The guard of a brush cutter stands between the spinning line and the user's legs, and carries the knife that trims the line. Sizes in mm from the point where the tube's and spindle's axes cross; "below" is along the spindle.

- Tube: 26 across, rising 25° from the line's plane toward the user. A separate saddle, 18 wide, clamps over it 112 along the tube, with M5 screws 20.5 to each side. The saddle's faces stop 0.6 above the tube's axis.
- Line: 68.5 below, sweeping a radius of 280.
- Knife: its foot bears on the guard's inside, 294 out and 60 below, 35° to one side, leaning outward 6° going down. Two M5 screws, 50 and 70 below.
- Cover at least 30° to each side of the tube.
- Thrown stones, knocks against kerbs, frost to -10 °C.
- 40,000 a year.

Stones and frost decide the material: HDPE stays tough where stiffer plastics crack. It is injection moulded with walls of 3 to 3.5 mm, and 4.2 mm under the clamp's screws.

A shallow cone forms the roof, and a skirt drops from it to 88 mm, 19.5 below the line. The skirt spans about 38° to each side, enough to back the knife's foot; the blade reaches a little past the side edge. It flares outward by 6°, matching the knife's foot and letting the mould draw. The two holes for the knife's screws lie across the pull, and are drilled after moulding. The roof's side edges turn down 6 mm to stiffen them.

HDPE is soft, and a knock on the skirt acts about 190 mm from the clamp. So two ribs, 1.9 mm thick, run under the roof into a hollow pedestal. The pedestal cradles the lower half of the tube. Its screw holes are slots along the mould's pull, in which the tilted screws still stand square to the tube. They start 6 mm wide, down in the pedestal's hollow, because their taper takes 0.6 by the seat's top. That leaves 5.4 there; a start of 5.6 would leave 5.0, and an M5 screw no play.

One weakness remains: the screws pull pedestal and saddle together over the 0.6 mm gap, which strains the seat. That needs testing.

The part in CadQuery (millimetres):

```python
"""Guard."""

import math
import cadquery as cq

CAST = 3
TUBE_D = 26
HEAD_TILT = 25
GUARD_X = 112
GUARD_R = 293
GUARD_EAVE = -18
GUARD_HEM = -88
GUARD_SLOPE = 11
GUARD_FLARE = 6
GUARD_LIP = 6
KNIFE_ANGLE = -35
KNIFE_Z = -60


def polar(r, degrees):
    return r * math.cos(math.radians(degrees)), r * math.sin(math.radians(degrees))


def outline(*points):
    """A sketch through (x, y) or (x, y, corner radius), counterclockwise."""
    sketch = cq.Sketch().polygon([p[:2] for p in (*points, points[0])])
    for x, y, r in (p for p in points if len(p) == 3):
        sketch = sketch.reset().vertices(cq.selectors.NearestToPointSelector((x, y, 0))).fillet(r)
    return sketch.reset()


def lug_span(bore):
    return bore / 2 + 7.5


def saddle_lugs(bore):
    return [(0, lug_span(bore)), (0, -lug_span(bore))]


TILT_COS, TILT_SIN = polar(1, HEAD_TILT)
ON_TUBE = cq.Plane(
    origin=(GUARD_X * TILT_COS, 0, GUARD_X * TILT_SIN),
    xDir=(TILT_COS, 0, TILT_SIN),
    normal=(-TILT_SIN, 0, TILT_COS),
)  # x along the tube, z square to it
GUARD_PLAN = [(84, 32.5, 4), (120, 33.5, 20), (196, 56, 20), polar(GUARD_R + 20, 40.5), (GUARD_R + 40, 120)]
FLARE = math.tan(math.radians(GUARD_FLARE))
GUARD_BOLTS = saddle_lugs(TUBE_D)
KNIFE_PLACE = (
    cq.Location((0, 0, 0), (0, 0, 1), KNIFE_ANGLE)
    * cq.Location((GUARD_R - CAST - 0.1 + (GUARD_EAVE - CAST - KNIFE_Z) * FLARE, 0, KNIFE_Z))
    * cq.Location((0, 0, 0), (0, 1, 0), -GUARD_FLARE)
)  # on the inside of the skirt
KNIFE_SCREWS = (10, -10)


def guard_dome(inset=0):
    r, eave, rise = GUARD_R - inset, GUARD_EAVE - inset, math.tan(math.radians(GUARD_SLOPE))
    profile = outline(
        (0, GUARD_HEM),
        (r + (eave - GUARD_HEM) * FLARE, GUARD_HEM),
        (r, eave, 12 - inset),
        (60, eave + (r - 60) * rise),
        (0, eave + (r - 60) * rise),
    )
    return cq.Workplane("XZ").placeSketch(profile).revolve(360, (0, 0, 0), (0, 1, 0))


def guard_plan(inset=0):
    """The plan of the guard, drawn up from the hem with a draft."""
    plan = outline(*[(p[0], -p[1], *p[2:]) for p in GUARD_PLAN], *GUARD_PLAN[::-1])
    if inset:
        plan = plan.wires().offset(-inset, mode="i").reset()
    return (
        cq.Workplane("XY", origin=(0, 0, GUARD_HEM))
        .placeSketch(plan)
        .extrude(70 - GUARD_HEM, taper=0.6)
    )


def guard_seat(inset=0):
    """The pedestal under the tube, or the pocket in it; its rear wall lies square to the tube, so that a socket reaches the nuts."""
    foot = cq.Sketch().rect(62 - 2 * inset, 61.4 - 2 * inset).vertices().fillet(5 - inset).reset()
    seat = (
        cq.Workplane("XY", origin=(GUARD_X * TILT_COS + 17, 0, 0))
        .placeSketch(foot)
        .extrude(70, taper=1)
    )
    above = cq.Workplane(ON_TUBE).workplane(offset=-1.4 * inset).rect(150, 99).extrude(60 + 1.4 * inset)
    behind = cq.Workplane(ON_TUBE).workplane(offset=-90).center(46 - inset, 0).rect(60, 99).extrude(110)
    tube = (
        cq.Workplane(cq.Plane(origin=ON_TUBE.origin, xDir=(0, 1, 0), normal=ON_TUBE.xDir))
        .circle(TUBE_D / 2 + inset)
        .extrude(50, both=True)
    )
    return seat.cut(above).cut(behind).cut(tube)


def guard_bolt_slots():
    """Slots along the mould's pull, in which the screws stand square to the tube."""
    places = [ON_TUBE.toWorldCoords((x, y, -3)) for x, y in GUARD_BOLTS]
    return (
        cq.Workplane("XY", origin=(0, 0, 30))
        .pushPoints([(p.x, p.y) for p in places])
        .slot2D(8.6, 6)  # the draft leaves 5.4 for the M5 screws at the seat's top
        .extrude(30, taper=1)
    )


def guard_ribs():
    """Two ribs under the roof carry a knock on the skirt into the pedestal."""
    reach = (
        cq.Workplane("XZ")
        .polyline([(86, 60), (86, 12), (112, -11), (260, -13), (260, 60)])
        .close()
        .extrude(20, both=True)
    )
    return (
        cq.Workplane("XY", origin=(170, 0, -14))
        .pushPoints([(0, 10), (0, -10)])
        .rect(200, 1.9)
        .extrude(74, taper=-0.55)
        .intersect(reach)
        .intersect(guard_dome(CAST / 2).union(guard_seat(CAST / 2)))
    )


def guard_moulding():
    return (
        guard_dome()
        .union(guard_seat())
        .intersect(guard_plan())
        .cut(guard_dome(CAST).intersect(guard_plan(CAST)))
        .cut(guard_dome(CAST).translate((0, 0, -GUARD_LIP)))
        .cut(guard_seat(CAST))
        .union(guard_ribs())
        .cut(guard_bolt_slots())
    )


def guard_holes():
    """The holes for the knife's screws, square to the skirt."""
    holes = (
        cq.Workplane("YZ", origin=(-4, 0, 0))
        .pushPoints([(0, z) for z in KNIFE_SCREWS])
        .circle(5.5 / 2)
        .extrude(8)
    )
    return cq.Workplane(obj=holes.val().moved(KNIFE_PLACE))


result = guard_moulding().cut(guard_holes())
```
